A breaker's short-circuit coil pulls a plunger down onto a fixed core. This is the core. Heights run up the coil axis from the yoke's underside.

- It must lead the magnetic flux from the yoke to the plunger, with its pole face at 8.5 mm. The plunger's face is a ring, 4.9 mm outside and 3 mm inside, round a recess 2.5 mm deep.
- Yoke: 1 mm thick, with a 4.8 mm hole that centres the core.
- Plastic guide tube: its foot is at 1.8 mm and 7 mm across. Its bore is 5.4 mm up to 4 mm height, then narrows to 5.3 mm at the pole face. The core must stay fixed in it.
- Return spring: 2.7 mm outside, lower end at 6 mm. It is 5 mm long when the plunger has landed.
- A 1.6 mm rod slides through along the axis.
- The pull reaches about 19 N.
- Yearly need: 3,000,000.

Flux, spring and rod all share one axis, so the core is a stepped round piece with a hole through it. Cold heading suits three million of these: soft C10C steel carries flux well and flows into the steps. Zinc plating protects it.

A 4.6 mm spigot centres it in the yoke. The 6.8 mm flange fills the 0.8 mm between yoke and guide tube, so it takes the pull: at 2 T, 2² × 11.8 × 10⁻⁶/(2 × 4π × 10⁻⁷) = 19 N. The flange meets the yoke on π/4 × (6.8² − 4.8²) = 18 mm², more than the 11.8 mm² pole face, so the flux is not throttled there.

A 5.44 mm seat presses into the tube. Above it the core drops to 4.9 mm and clears the narrowing bore. A cup, 3 mm wide and 2.5 mm deep, hides the lower half of the landed spring, and the plunger's recess the upper half, so that the iron faces can meet. The 1.9 mm hole clears the rod.

CAD program (CadQuery, mm):

```python
"""Core."""

import cadquery as cq

PLAY = 0.1
TIGHT = 0.04  # press fit on the diameter
STEEL_T = 1
FORMER_D = 7
FORMER_BORE = 5.4
FORMER_FOOT = 1.8
SPIGOT_D = 4.6
CORE_SEAT = 3
CORE_TOP = 8.5
IRON_D = 4.9
CUP_D = 3
CUP = 2.5
STRIKER_BORE = 1.9


def turned(*profile):
    """A round piece from its half section."""
    return cq.Workplane("XZ").polyline(profile).close().revolve(360, (0, 0), (0, 1))


def core_section():
    """Its flange lies between yoke and former and takes the magnet's pull."""
    seat, land, flange = FORMER_BORE / 2 + TIGHT / 2, STEEL_T + CORE_SEAT, FORMER_D / 2 - PLAY
    return [(STRIKER_BORE / 2, 0), (SPIGOT_D / 2, 0), (SPIGOT_D / 2, STEEL_T), (flange, STEEL_T), (flange, FORMER_FOOT), (seat, FORMER_FOOT),
            (seat, land - 0.5), (IRON_D / 2, land), (IRON_D / 2, CORE_TOP), (CUP_D / 2, CORE_TOP), (CUP_D / 2, CORE_TOP - CUP), (STRIKER_BORE / 2, CORE_TOP - CUP)]


result = turned(*core_section())
```
